Needed: 20 axles a year for a small solar race car, two in each. An axle turns in two plastic bearings with 3.1 mm bores, whose middles lie 60.3 mm to each side of the car's centre plane. Outboard of them it carries two moulded wheels with plain 2.9 mm bores, each 5.5 mm long and ending 68.25 mm from the centre plane. One of the two axles also carries a moulded gear with a 2.9 mm bore between the bearings. Wheels and gear must turn with the axle, which passes up to 9 mN m. A bump against a board loads each wheel with up to 80 N, 6.4 mm outboard of the bearing's middle. Pupils fit the wheels with simple flat tools, and the car is used outdoors.

One plain diameter can do everything here: 3 mm runs free in the 3.1 mm bearings and is a press fit in the 2.9 mm bores. So there are no shoulders, flats or grooves, and the same axle serves both ends of the car.

I take bright-drawn C45 rod, whose skin is already smooth and true enough to run in plastic, and leave the diameter untouched. In a bump the rod bends at the bearing with 80 × 6.4 = 510 N mm, or about 190 MPa, which drawn C45 bears.

The length is 136.5 mm, so the ends lie flush with the wheels' outer faces. Flat jaws then press both wheels on until they meet the rod, and that sets their spacing without a gauge. The rod is sawn, its ends are faced, and a 0.3 mm chamfer starts it in the tight bores. Blackening in oil slows rust.

The model, in FreeCAD:

```python
"""Axle."""

import FreeCAD as App
import Part
from FreeCAD import Vector

HOLDER_Y = 62  # outer face
LEAD_IN = 0.3
AXLE_D = 3  # plain bright rod, h9
SIDE_PLAY = 0.75  # at each wheel, once both are flush with the rod's ends
WHEEL_W = 3
BOSS_L = 2.5
WHEEL_Y = HOLDER_Y + SIDE_PLAY + BOSS_L + WHEEL_W / 2
AXLE_L = 2 * WHEEL_Y + WHEEL_W

axle = Part.makeCylinder(AXLE_D / 2, AXLE_L, Vector(0, 0, -AXLE_L / 2))
axle = axle.makeChamfer(LEAD_IN, [e for e in axle.Edges if isinstance(e.Curve, Part.Circle)])

result = axle
Part.show(result)
```
